- Goes between a ball bearing and the shaft nut that clamps it, on four wheel axles and one camera pivot of a robot.
- Shaft: 20 mm. Its M20 × 1 thread runs from 1 to at least 13 mm away from the bearing's face.
- Bearing 6004: the inner ring is 27 mm across at its face, and the seal and outer ring follow directly outside it, in the same plane.
- Nut: 32 mm across, 9.6 mm long; it must sit wholly on the thread.
- Inner and outer ring turn against each other, at up to 95 rpm.
- Allow 10 kN of clamping force.
- Greased and enclosed. 300 a year.

The nut is 32 mm across and the inner ring only 27. Screwed straight against the bearing, it would rub on the seal. It would also meet the last millimetre of plain shaft before it clamped. A plain ring cures both.

The outside is 26 mm, so it bears on the inner ring alone, 0.5 mm inside its edge. The bore is 20.1 mm and slides over the thread. At 2 mm thick it holds the nut clear of the seal and past the unthreaded part; the nut then ends 11.6 mm from the bearing, still on the thread.

Between 20.1 and 26 mm lie 214 mm², so 10 kN makes 47 MPa. C45 carries that without being hardened.

I turn it from tube and part it off. The second face is then turned parallel to the first, because a wedge would bend the shaft as the nut is tightened.

The model, in FreeCAD:

```python
"""Axle spacer."""

import FreeCAD as App
import Part
from FreeCAD import Vector

BORE = 20.1
OUTSIDE = 26
SPACER_T = 2

spacer = Part.makeCylinder(OUTSIDE / 2, SPACER_T).cut(Part.makeCylinder(BORE / 2, SPACER_T))

result = spacer
Part.show(result)
```
